Lower body half of a toy quadcopter with four folding arms. Datum: ground, body centre, nose toward −y; mm.

- Upper half: seam z 27, nose y −55.8, half-width up to 20. Screws 1.4 from below at (±13, −41.8), (±10.7, −16.8); bosses meet at z 30.4, 32.2.
- Arms: pivots (±27, ±37), bore 4.2 narrowing to 4.0 at the top, roots 7.8 high about z 27. Open 30° beyond square, fold 100° inward. Each root has a rear cam, radius 5.6, to be held at both ends. The upper half screws down onto each pivot.
- Battery from the tail: 27.2 wide, z 16.65 to 26.8, front y −9, side barbs.
- Flight board: underside z 28.2, screws (±11.5, −11.3). The battery plug hangs under it, 10.6 × 4 × 6.2 at y −11.3, and needs backing.
- Motor leads: two of 0.7 from each arm, to be gripped at (±16.9, ±24), above z 28.2.
- Video module, needing air: underside z 23.5, screw (−10.5, −26), peg hole (10.5, −26).
- Camera: holder 8.4 wide, trunnions 2.5, y −50.6, z 27; on each a friction ring 1 thick, to be squeezed to 0.8.
- Headlights 11 × 6.2 at (±14.3, −51.1, 27.5), facing 45° outward.
- Knock: 15 N, 26.5 from a pivot, down or opening.
- 200,000 yearly.

The knock puts 0.40 N m into one pivot, while the shell must stay light and cheap. I injection mould it in ABS with 0.95 mm walls, opening along z.

Each arm turns on a 4 mm post with a 0.3 mm root fillet. The post is taller than the arm's root, so the screw clamps shell to post and leaves the arm free. A rib under each ear bridges its slanted wall, and the wall behind the open stop is doubled up to z 24.2, below the cam's path.

The arm is held by a leaf moulded in the ear, tapering from 3 to 1.5 mm. Its nose rests on the cam's flank at either end and is lifted 0.85 mm in between. A window below lets the mould form its underside. The block at each leaf's root stands 0.16 mm proud of the belly wall's inner face. Ended at the ear's floor, it would leave an undercut that catches the mould's core, so it runs on down that wall until the wall's 3° draft takes it in, at z 18.7.

The tail wall is doubled to 1.9 mm beside the battery mouth, where the barbs catch. Ribs stop the pack at the front. Three rows of five slots, 2.2 mm wide, let air past the video module. Windows and bearings are open at the seam, so they need no slides.

The model, in CadQuery:

```python
"""Lower shell."""

import math
import cadquery as cq

WALL = 1.0  # ribs, bosses and small mouldings
LOWER_WALL = 0.95
SHELL_RIB = 0.9
SHELL_DRAFT = 3
ARM_DRAFT = 2
RIB_DRAFT = 0.6
EDGE_R, CORNER_R = 0.9, 1.8
LEAD_IN = 0.3
PLAY = 0.1  # a side, between mouldings
BELLY = 15.6
DECK = 22
SEAM = 27
NOSE_Y = -55.8
BAY_END = 44
WAIST = 16.5
CHEEK = [(9.6, NOSE_Y), (18.9, -46.3)]
FLANK = [(20, -12), (WAIST, -2.5), (WAIST, BAY_END)]
BELLY_RAMP = (-39, -31)
VENT_W, VENT_PITCH, VENTS = 2.2, 3.2, 5
VENT_ROWS = {-42.8: 6.4, -35: 5.4, -23.5: 13}  # place and length: air enters by chin and ramp, and leaves under the video module
SCREW_L = 5
PILOT_D = 1.1
PILOT_DEPTH = 4.8
CLEAR_D = 1.7
SINK_D = 3.1
BOSS_D, WEB = 3.0, 1.5
SHELL_SCREWS = {(side * x, y): z for x, y, z in ((13, -41.8, 30.4), (10.7, -16.8, 32.2)) for side in (-1, 1)}  # and where their bosses meet
BOARD_SCREWS = [(side * 11.5, -11.3) for side in (-1, 1)]
VIDEO_SCREW, VIDEO_PEG = [(side * 10.5, -26) for side in (-1, 1)]
PIVOT_X, PIVOT_Y = 27, 37
EAR_R, EAR_ROOT_X = 7, 12
EAR_SLOPE = {"front": (17.7, 33.2), "rear": (12.8, 28.7)}  # where the slanted edge starts and ends along the body
ARM_OPEN = 30
FOLD = 100  # the tips of the folded front and rear arms stop just short of each other, so the arms fold in any order
POST_D = 4
POST_FILLET = 0.3
POST_SPIGOT = 1.5
BOSS_DIP = 1
END_PLAY = 0.3  # of the arm in its ear
HEEL_ANGLE = 42  # a heel on each side of the arm's root meets the open stop squarely, so the ear's wall is pushed along its length
KEEL_L, KEEL_H, KEEL_INSET = 12, 1, 1.7  # a rib under the ear bridges the end of its slanted wall
STOP_PAD = 20  # degrees of wall doubled behind that stop
JAMB_W, JAMB_T, GUSSET = 5, 1.9, 4.5  # beside the battery's mouth the tail wall is doubled, and a gusset props the ear
LEAF_ROOT, LEAF_TIP, LEAF_ROOT_T, LEAF_TIP_T = (-8.6, 12), (-6.3, -3.4), 3, 1.5  # tapered detent spring
LEAF_LOW, LEAF_TOP, LEAF_CLEAR = 23.2, SEAM, 0.3
LEAF_SUNK = 0.2  # the leaf runs on into its block, so that the two are one over the whole drafted height
RING_R, CAM_R, CAM_H, CAM_FLANK = 4.7, 5.6, 2.4, 55  # the arm's root ring and the raised cam on its back
NOSE_LIFT = 0.85
NOSE_CREST, NOSE_DEPTH, NOSE_LEAD_IN = 0.8, 1.8, 0.9
FORK_X = -10.1
FORK_GAP = 1.2
FORK_L = 2
FORK_FLOOR = 28.2
FORK_TOP = 30
ARM_W = 7
ARM_H = 7.8
LENS_SIZE, LENS_R, LENS_Z, LENS_PLUG = (11, 6.2), 2.5, 27.5, 1.3
LENS_TAB = (6, 8)
LENS_TAB_T = 1.1
CAMERA_Y = -50.6
HOLDER_W = 8.4
NOTCH_END, CHEEK_END = -47.5, -47.4
TRUNNION_D, TRUNNION_L, CHEEK_T = 2.5, 2.2, 1.2
CORD_SQUEEZED = 0.8
BOARD_T = 0.8
BOARD_Z = 28.2
LEDGE_Y = (1, 14)
LEDGE_W = 1.6
VIDEO_Z = 23.5
PACK_W = 27.2
PACK_FRONT = -9
PACK_LOW, PACK_HIGH = BELLY + LOWER_WALL + PLAY, SEAM - 2 * PLAY
PACK_SEAM = (PACK_LOW + PACK_HIGH) / 2
BAY_HALF = PACK_W / 2 + 2 * PLAY
BAY_WINDOW, BAY_WINDOW_Y, BAY_WINDOW_R = (25, 46), 15, 2
PACK_STOP_X, PACK_STOP_L, PACK_STOP_H = 7.2, 3, 4  # two ribs stop the pack before it loads the plug
PLUG_SIZE, PLUG_Y, PLUG_BACKING = (10.6, 4, 6.2), -11.3, 2.5
SOCKET_SIZE = (12, 4.5, 3.4)
SOCKET_Z = PACK_SEAM + SOCKET_SIZE[2] / 2
CORNERS = [("front", -1), ("front", 1), ("rear", -1), ("rear", 1)]


def tan(degrees):
    return math.tan(math.radians(degrees))


def polar(r, degrees, at=(0, 0)):
    return at[0] + r * math.cos(math.radians(degrees)), at[1] + r * math.sin(math.radians(degrees))


def both_sides(half):
    return [*half, *((-x, y) for x, y in reversed(half))]


def outline(points, inset=0.0, rounds=()):
    """A polygon with some corners rounded (index, radius), moved in by inset."""
    area = sum(a[0] * b[1] - b[0] * a[1] for a, b in zip(points, [*points[1:], points[0]]))
    ordered = points if area > 0 else points[::-1]
    face = cq.Face.makeFromWires(cq.Wire.makePolygon([cq.Vector(*p) for p in ordered], close=True))
    for index, radius in rounds:
        at = cq.Vector(*points[index])
        corner = min(face.Vertices(), key=lambda v: (v.Center() - at).Length)
        face = face.fillet2D(radius, [corner])
    if inset:
        face = cq.Face.makeFromWires(face.outerWire().offset2D(-inset, "intersection")[0])
    return face


def sector(r, middle, half):
    plan = (
        cq.Workplane()
        .lineTo(*polar(r, middle - half))
        .threePointArc(polar(r, middle), polar(r, middle + half))
        .close()
    )
    return cq.Face.makeFromWires(plan.val())


def drafted(face, z0, z1, angle):
    """The face at height z0, drawn up or down to z1 and narrowing by the draft angle."""
    solid = cq.Workplane(obj=cq.Solid.extrudeLinear(face, cq.Vector(0, 0, abs(z1 - z0)), angle))
    return (solid if z1 > z0 else solid.mirror("XY")).translate((0, 0, z0))


def prism(face, plane, half=60):
    plane = cq.Plane.named(plane)
    start = face.moved(cq.Location(plane)).translate(plane.zDir * -half)
    return cq.Workplane(obj=cq.Solid.extrudeLinear(start, plane.zDir * (2 * half)))


def boss(at, d, root, tip, angle=RIB_DRAFT):
    """A drafted round boss or core pin, d across at its tip."""
    length = abs(tip - root)
    cone = cq.Solid.makeCone(d / 2 + length * tan(angle), d / 2, length, cq.Vector(*at, root), cq.Vector(0, 0, tip - root))
    return cq.Workplane(obj=cone)


def rib(at, size, root, tip, turn=0.0, angle=RIB_DRAFT):
    """A drafted rib or slot, of that size in plan at its tip."""
    grow = abs(tip - root) * tan(angle)
    x, y = size[0] / 2 + grow, size[1] / 2 + grow
    plan = outline([(-x, -y), (x, -y), (x, y), (-x, y)])
    return drafted(plan, root, tip, angle).rotate((0, 0, 0), (0, 0, 1), turn).translate((*at, 0))


def bore(at, d, z0, z1):
    return cq.Workplane(origin=(*at, min(z0, z1))).circle(d / 2).extrude(abs(z1 - z0))


def lead_in(at, d, mouth, way, size):
    """The chamfer at the mouth of a hole that runs up (way = 1) or down (-1)."""
    return cq.Workplane(obj=cq.Solid.makeCone(d / 2 + size, d / 2 - 0.2, size + 0.2, cq.Vector(*at, mouth), cq.Vector(0, 0, way)))


def pilot(at, mouth, floor):
    """The drafted pilot hole of a thread-forming screw."""
    return boss(at, PILOT_D - abs(floor - mouth) * tan(RIB_DRAFT), mouth, floor).union(lead_in(at, PILOT_D, mouth, floor - mouth, 0.15))


def pivot(end, side):
    return side * PIVOT_X, -PIVOT_Y if end == "front" else PIVOT_Y


def fold_way(end, side):
    """1 if the arm folds anticlockwise, seen from above."""
    return side if end == "front" else -side


def heading(end, side, folded):
    """The arm's direction in plan when it is folded by so many degrees."""
    return (0 if side > 0 else 180) + fold_way(end, side) * (folded - ARM_OPEN)


def in_ear(corner, shape):
    """What is built for the front right ear, about its pivot, mirrored into that corner."""
    shape = shape.mirror("YZ") if corner[1] < 0 else shape
    return (shape.mirror("XZ") if corner[0] == "rear" else shape).translate((*pivot(*corner), 0))


def headlight_plane(side):
    """On the nose's slanted face, z pointing inward."""
    (x0, y0), (x1, y1) = CHEEK
    inward = cq.Vector(side * (y0 - y1), x1 - x0, 0).normalized()
    return cq.Plane((side * (x0 + x1) / 2, (y0 + y1) / 2, LENS_Z), cq.Vector(0, 0, 1).cross(inward), inward)


def body_plan(half, inset):
    points = both_sides(half)
    rounds = [(k, CORNER_R) for k, (_, y) in enumerate(points) if y != BAY_END]
    return outline(points, inset, rounds)


def ear(end, side, face_z, inset):
    """One half of an arm's ear, from the seam to its flat face."""
    way = -1 if end == "front" else 1
    start, corner = EAR_SLOPE[end]
    points = [(EAR_ROOT_X, PIVOT_Y + EAR_R), (PIVOT_X + EAR_R, PIVOT_Y + EAR_R), (PIVOT_X + EAR_R, corner), (EAR_ROOT_X, start)]
    plan = outline([(side * x, way * y) for x, y in points], inset, [(1, EAR_R), (2, EAR_R - 1)])
    half = drafted(plan, SEAM, face_z, SHELL_DRAFT)
    if not inset:
        half = half.faces("<Z").edges().filter(lambda e: abs(e.Center().x) > EAR_ROOT_X + 1).fillet(EDGE_R / 2)
    return half


def ear_mouth(end, side, to_z):
    """The opening that the arm sweeps; its two ends are the arm's stops."""
    at, way, half = pivot(end, side), fold_way(end, side), ARM_W / 2 + 0.02
    first, last = heading(end, side, 0), heading(end, side, FOLD)
    stop, far = first - way * (HEEL_ANGLE + 0.2), polar(half, last + way * 90, at)
    points = [polar(1, stop, at), polar(20, stop, at), polar(30, (first + last) / 2, at), polar(22, last, far), far]
    return drafted(outline(points), SEAM, to_z, ARM_DRAFT).faces("<Z").edges().fillet(EDGE_R / 2)


def headlight_window(side):
    plan = cq.Sketch().rect(LENS_SIZE[0] + 2 * PLAY, LENS_SIZE[1] + 2 * PLAY).vertices().fillet(LENS_R + PLAY)
    return cq.Workplane(headlight_plane(side)).workplane(offset=-1).placeSketch(plan).extrude(1 + LENS_PLUG + PLAY)


def lens_keeper(side, root, tip):
    """The rib behind a headlight lens's tab."""
    plane = headlight_plane(side)
    at = plane.toWorldCoords((0, 0, LENS_PLUG + LENS_TAB_T + PLAY + WALL / 2))
    return rib((at.x, at.y), (LENS_TAB[0], WALL), root, tip, math.degrees(math.atan2(plane.xDir.y, plane.xDir.x)))


def camera_cheeks(root):
    """The two walls that carry the camera's trunnions."""
    x, y0 = HOLDER_W / 2 + CORD_SQUEEZED + CHEEK_T / 2, NOSE_Y + WALL * 0.7
    return [rib((side * x, (y0 + CHEEK_END) / 2), (CHEEK_T, CHEEK_END - y0), root, SEAM) for side in (-1, 1)]


def trunnion_seat():
    reach = HOLDER_W / 2 + TRUNNION_L + PLAY
    return cq.Workplane("YZ", origin=(-reach, CAMERA_Y, SEAM)).circle(TRUNNION_D / 2 + PLAY).extrude(2 * reach)


NOSE_R = CAM_R - NOSE_LIFT
NOSE_FACES = 180 - ARM_OPEN + FOLD / 2
NOSE_HALF = math.degrees(NOSE_CREST / 2 / NOSE_R)


def leaf_plan(grown=0.0):
    """The tapered leaf and its nose, in the ear's axes."""
    (x0, y0), (x1, y1) = LEAF_ROOT, LEAF_TIP
    blade = [(x0 - LEAF_ROOT_T / 2, y0 + LEAF_SUNK), (x1 - LEAF_TIP_T / 2, y1), (x1 + LEAF_TIP_T / 2, y1), (x0 + LEAF_ROOT_T / 2, y0 + LEAF_SUNK)]
    crest = {way: polar(NOSE_R, NOSE_FACES + way * NOSE_HALF) for way in (-1, 1)}
    flank = {way: NOSE_FACES + way * (NOSE_HALF + 90 - CAM_FLANK) for way in (-1, 1)}
    foot = polar(NOSE_DEPTH / math.sin(math.radians(CAM_FLANK)), flank[-1], crest[-1])
    toe = crest[1][0] + (y1 - crest[1][1]) / tan(flank[1]), y1
    return outline(blade, -grown), outline([crest[-1], foot, LEAF_TIP, toe, crest[1]], -grown)


def leaf():
    blade, nose = leaf_plan()
    ramp = outline([(NOSE_R - 1, LEAF_TOP + 1), (NOSE_R - 1, LEAF_TOP - NOSE_LEAD_IN - 1), (NOSE_R + NOSE_LEAD_IN + 1, LEAF_TOP + 1)])
    return (
        drafted(nose, LEAF_LOW, LEAF_TOP, RIB_DRAFT)
        .cut(prism(ramp, "XZ", 3).rotate((0, 0, 0), (0, 0, 1), NOSE_FACES))  # leads the arm in from above
        .union(drafted(blade, LEAF_LOW, LEAF_TOP, RIB_DRAFT))
    )


def leaf_window():
    """The opening in the ear's floor through which the mould forms the leaf's underside."""
    blade, nose = [drafted(plan, DECK - WALL, LEAF_LOW, SHELL_DRAFT) for plan in leaf_plan(LEAF_CLEAR)]
    return blade.union(nose).cut(rib((LEAF_ROOT[0], LEAF_ROOT[1] + 2), (3 * LEAF_ROOT_T, 4), LEAF_TOP, DECK - 2 * WALL))


def leaf_root():
    """The block that carries the leaf, tied to the ear's slanted wall and run down the belly's, so that it leaves no undercut."""
    (x, y), floor, deck = LEAF_ROOT, BELLY + WALL / 2, DECK + WALL / 2
    inner, outer = FORK_X - FORK_GAP / 2 - WALL - PLAY, x + LEAF_ROOT_T / 2 + PLAY
    block = rib(((inner + outer) / 2, y + FORK_L / 2), (outer - inner, FORK_L), floor, LEAF_TOP)
    return block.union(rib((outer - SHELL_RIB, y + 4), (SHELL_RIB, 7), deck, LEAF_TOP))


def lead_fork():
    at = (FORK_X, LEAF_ROOT[1] + FORK_L / 2)
    fork = rib(at, (FORK_GAP + 2 * WALL, FORK_L - 2 * PLAY), LEAF_TOP, FORK_TOP)
    return fork.cut(rib(at, (FORK_GAP, 2 * FORK_L), FORK_TOP, FORK_FLOOR))


def lower_form(inset=0.0):
    """The lower shell's outer body, or with an inset the room inside it."""
    top, foot = BELLY_RAMP
    ramp = [(2 * top - foot, 2 * DECK - BELLY), (2 * foot - top, 2 * BELLY - DECK), (60, 2 * BELLY - DECK), (60, 2 * DECK - BELLY)]
    form = drafted(outline(both_sides([(WAIST, top - 3), (WAIST, BAY_END)]), inset), SEAM, BELLY + inset, SHELL_DRAFT)
    form = form.intersect(prism(outline(ramp, inset), "YZ"))
    if not inset:
        form = form.faces("<Z").edges("|Y").fillet(EDGE_R)
    form = form.union(drafted(body_plan(CHEEK + FLANK, inset), SEAM, DECK + inset, SHELL_DRAFT))
    for end, side in CORNERS:
        form = form.union(ear(end, side, DECK + inset, inset))
    return form


ARM_ROOF = DECK + LOWER_WALL + ARM_H + END_PLAY
POST_TOP = ARM_ROOF - BOSS_DIP + POST_SPIGOT
PIVOT_SEAT = POST_TOP + WALL


def lower_sinks():
    """The wells of the shell screws, and the coring of the pivot posts."""
    wells = [boss(at, SINK_D, BELLY - 1, meet - WEB) for at, meet in SHELL_SCREWS.items()]
    return wells + [boss(pivot(*corner), POST_D - 2 * WALL, DECK - 1, PIVOT_SEAT - SCREW_L - 1.6) for corner in CORNERS]


def post(corner, root):
    return boss(pivot(*corner), POST_D - 2 * (POST_TOP - DECK - LOWER_WALL) * tan(RIB_DRAFT), root, POST_TOP)


def stop_pad(root, tip, mouth):
    """Doubles the ear's wall behind the open stop, in the ear's axes."""
    return (
        drafted(sector(EAR_R, -ARM_OPEN - HEEL_ANGLE - STOP_PAD / 4, STOP_PAD * 3 / 4), root, tip, RIB_DRAFT)
        .cut(ear_mouth("front", 1, mouth).translate((-PIVOT_X, PIVOT_Y, 0)))
        .cut(boss((0, 0), 2 * (RING_R + 3 * PLAY), tip, root))
        .cut(rib(polar(RING_R, -ARM_OPEN), (2 * RING_R, ARM_W + PLAY), tip, root, -ARM_OPEN))  # its corner clears the arm's side, so that only the heel meets it
    )


def gusset(side):
    """Under a rear ear, against the belly's wall."""
    x, y = WAIST - WALL, BAY_END - JAMB_T / 2 - WALL / 2
    profile = outline([(side * x, DECK + PLAY), (side * (x + GUSSET + WALL), DECK + PLAY), (side * x, DECK - GUSSET - WALL / 2)])
    return prism(profile, "XZ").intersect(rib((0, y), (4 * WAIST, WALL + PLAY), DECK + PLAY, BELLY))


def keel(end, side):
    """Under an ear's floor, along its slanted edge."""
    (start, corner), way = EAR_SLOPE[end], -1 if end == "front" else 1
    slope = math.atan2(corner - start, PIVOT_X + EAR_R - EAR_ROOT_X)
    y = start + (PIVOT_X - EAR_ROOT_X) * math.tan(slope) + KEEL_INSET / math.cos(slope)
    return rib((side * PIVOT_X, way * y), (KEEL_L, WALL), DECK + PLAY, DECK - KEEL_H, side * way * math.degrees(slope))


floor, deck = BELLY + WALL / 2, DECK + WALL / 2
within = lower_form(WALL / 2)  # ends ribs halfway into the walls

shell = lower_form().cut(lower_form(LOWER_WALL))
for corner in CORNERS:
    shell = shell.cut(ear_mouth(*corner, DECK + LOWER_WALL))
for side in (-1, 1):
    shell = shell.cut(headlight_window(side))
shell = shell.cut(rib((0, (NOSE_Y - 1 + NOTCH_END) / 2), (HOLDER_W + 4 * PLAY, NOTCH_END - NOSE_Y + 1), SEAM, DECK - 1, angle=1))
for cheek in camera_cheeks(deck):
    shell = shell.union(cheek)
shell = shell.cut(trunnion_seat())

# pivot posts, detents and screw bosses
for corner in CORNERS:
    foot = cq.Vector(*pivot(*corner), DECK + LOWER_WALL)
    shell = (
        shell.union(post(corner, deck).faces(">Z").edges().chamfer(LEAD_IN))
        .edges("%CIRCLE")
        .filter(lambda e: e.radius() < POST_D and (e.arcCenter() - foot).Length < 0.01)
        .fillet(POST_FILLET)
        .cut(pilot(pivot(*corner), POST_TOP, PIVOT_SEAT - SCREW_L - 0.6))
    )
    for shape in (leaf_root(), stop_pad(deck, SEAM - CAM_H - 4 * PLAY, DECK + LOWER_WALL)):
        shell = shell.union(in_ear(corner, shape).intersect(within))
    shell = (
        shell.union(in_ear(corner, lead_fork()))
        .union(in_ear(corner, leaf()))
        .union(keel(*corner))
        .cut(in_ear(corner, leaf_window()))
    )
for at, meet in SHELL_SCREWS.items():
    shell = shell.union(boss(at, SINK_D + 2 * SHELL_RIB, deck if at[1] < BELLY_RAMP[0] else floor, meet))
    shell = shell.cut(bore(at, CLEAR_D, meet - WEB, meet))
for sink in lower_sinks():
    shell = shell.cut(sink)
for places, top in ((BOARD_SCREWS, BOARD_Z), ([VIDEO_SCREW], VIDEO_Z)):
    for at in places:
        shell = shell.union(boss(at, BOSS_D, floor, top)).cut(pilot(at, top, top - PILOT_DEPTH))
shell = shell.union(boss(VIDEO_PEG, CLEAR_D + WALL, floor, VIDEO_Z))
shell = shell.union(boss(VIDEO_PEG, CLEAR_D - 2 * PLAY, VIDEO_Z, VIDEO_Z + 2 * BOARD_T))

# ribs that keep the lenses, guide and stop the battery, back its plug and carry the board
for side in (-1, 1):
    shell = (
        shell.union(lens_keeper(side, deck, LENS_Z - LENS_SIZE[1] / 2))
        .union(rib((side * PACK_STOP_X, PACK_FRONT - PLAY - PACK_STOP_L / 2), (SHELL_RIB, PACK_STOP_L), floor, PACK_LOW + PACK_STOP_H))
        .union(rib((side * (BAY_HALF + JAMB_W / 2 - PLAY), BAY_END - JAMB_T / 2), (JAMB_W, JAMB_T), floor, SEAM).intersect(within))
        .union(gusset(side))
    )
    for y in LEDGE_Y:
        shell = shell.union(rib((side * (BAY_HALF + LEDGE_W / 2), y), (LEDGE_W, SHELL_RIB), floor, BOARD_Z))
        shell = shell.union(rib((side * (BAY_HALF + LEDGE_W), y), (2 * LEDGE_W, SHELL_RIB), floor, BOARD_Z).intersect(within))  # joined to the wall up to the seam
shell = shell.union(rib((0, PLUG_Y - PLUG_SIZE[1] / 2 - PLAY - PLUG_BACKING / 2), (SHELL_RIB, PLUG_BACKING), floor, SOCKET_Z + WALL))

# battery mouth, whose edges catch the pack's barbs, vents and the opening under the pack
shell = shell.cut(rib((0, BAY_END), (2 * BAY_HALF, 3 * JAMB_T), SEAM, BELLY + LOWER_WALL))
shell = shell.cut(
    cq.Workplane(origin=(0, BAY_WINDOW_Y, BELLY)).rect(*BAY_WINDOW).extrude(LOWER_WALL).edges("|Z").fillet(BAY_WINDOW_R)
)
for y, length in VENT_ROWS.items():
    shell = shell.cut(
        cq.Workplane(origin=(0, y, BELLY))
        .rarray(VENT_PITCH, 1, VENTS, 1)
        .slot2D(length, VENT_W, 90)
        .extrude(DECK + LOWER_WALL - BELLY)
    )

result = shell
```
